Children tug and bend the lead of this servo, and none of that may reach the solder joints inside. The lead is a flat ribbon of three wires, 3.9 x 1.3 mm, and leaves through a notch in the bottom cover's end wall, which is 1.35 mm thick; the notch is 5.4 mm wide at its sill and 3.4 mm deep, and the case above closes it flat. Taking the wall's outer face as datum, the wires need to be free from 3 mm inside, where the floor lies 0.4 mm below the sill, and up to 8 mm may stand outside; 200,000 a year, -10 to 60 °C.

It has to grip the ribbon and also let it bend gently, which calls for a soft grommet moulded in TPE. The neck is 3.8 mm high in a 3.4 mm notch, so closing the case squeezes it by 0.4 mm onto the wires. The passage is 0.15 mm tighter than the ribbon each way, which gives some grip before that.

Flanges 6.9 mm wide stand on both sides of the wall, 1.5 mm thick outside and 0.8 mm inside. The inner one stops a pull and the outer one a push. The neck between them is 1.5 mm long for the 1.35 mm wall.

Outside, a nose 4.3 mm long tapers from 6.4 x 3.4 to 5.0 x 2.5 mm, so it gets softer toward its tip and spreads the bend. The whole stands 5.8 mm out. Inside it ends at 2.3 mm, leaving the wires free. How hard a tug it holds is to be tested.

The model, in FreeCAD:

```python
"""Strain relief. The origin lies on the lead's axis in the case's end face; the nose points to -x."""

import math

import FreeCAD as App
import Part
from FreeCAD import Vector

EDGE_R = 0.3
FLANGE_W, FLANGE_H, FLANGE_T = 6.9, 3.8, 1.5
NECK_W, NECK_L, RELIEF_INSIDE = 5.4, 1.5, 2.3
LEAD_GRIP = 0.15
NOSE_L, NOSE_ROOT, NOSE_TIP = 4.3, (6.4, 3.4), (5.0, 2.5)
WIRE_D = 1.3


def rounded_rectangle(x, width, height, radius):
    """Wire across the lead at x, width along y and height along z."""
    y, z = width / 2, height / 2
    yi, zi = y - radius, z - radius
    d = radius * math.sqrt(0.5)
    return Part.Wire([
        Part.LineSegment(Vector(x, -yi, -z), Vector(x, yi, -z)).toShape(),
        Part.Arc(Vector(x, yi, -z), Vector(x, yi + d, -zi - d), Vector(x, y, -zi)).toShape(),
        Part.LineSegment(Vector(x, y, -zi), Vector(x, y, zi)).toShape(),
        Part.Arc(Vector(x, y, zi), Vector(x, yi + d, zi + d), Vector(x, yi, z)).toShape(),
        Part.LineSegment(Vector(x, yi, z), Vector(x, -yi, z)).toShape(),
        Part.Arc(Vector(x, -yi, z), Vector(x, -yi - d, zi + d), Vector(x, -y, zi)).toShape(),
        Part.LineSegment(Vector(x, -y, zi), Vector(x, -y, -zi)).toShape(),
        Part.Arc(Vector(x, -y, -zi), Vector(x, -yi - d, -zi - d), Vector(x, -yi, -z)).toShape(),
    ])


blocks = []
for start, length, width in ((-FLANGE_T, FLANGE_T, FLANGE_W), (0, NECK_L, NECK_W), (NECK_L, RELIEF_INSIDE - NECK_L, FLANGE_W)):
    profile = Part.Face(rounded_rectangle(start, width, FLANGE_H, EDGE_R))
    blocks.append(profile.extrude(Vector(length, 0, 0)))

sections = [rounded_rectangle(x, *size, EDGE_R)
            for x, size in ((-FLANGE_T, NOSE_ROOT), (-FLANGE_T - NOSE_L, NOSE_TIP))]
nose = Part.makeLoft(sections, True)
relief = blocks[0].multiFuse(blocks[1:] + [nose]).removeSplitter()

# Slot for the lead, right through
slot_r = (WIRE_D - LEAD_GRIP) / 2
slot_y = (3 * WIRE_D - LEAD_GRIP) / 2 - slot_r
x = -FLANGE_T - NOSE_L - 1
slot = Part.Wire([
    Part.LineSegment(Vector(x, -slot_y, -slot_r), Vector(x, slot_y, -slot_r)).toShape(),
    Part.Arc(Vector(x, slot_y, -slot_r), Vector(x, slot_y + slot_r, 0), Vector(x, slot_y, slot_r)).toShape(),
    Part.LineSegment(Vector(x, slot_y, slot_r), Vector(x, -slot_y, slot_r)).toShape(),
    Part.Arc(Vector(x, -slot_y, slot_r), Vector(x, -slot_y - slot_r, 0), Vector(x, -slot_y, -slot_r)).toShape(),
])
relief = relief.cut(Part.Face(slot).extrude(Vector(RELIEF_INSIDE + 1 - x, 0, 0)))

result = relief
Part.show(result)
```
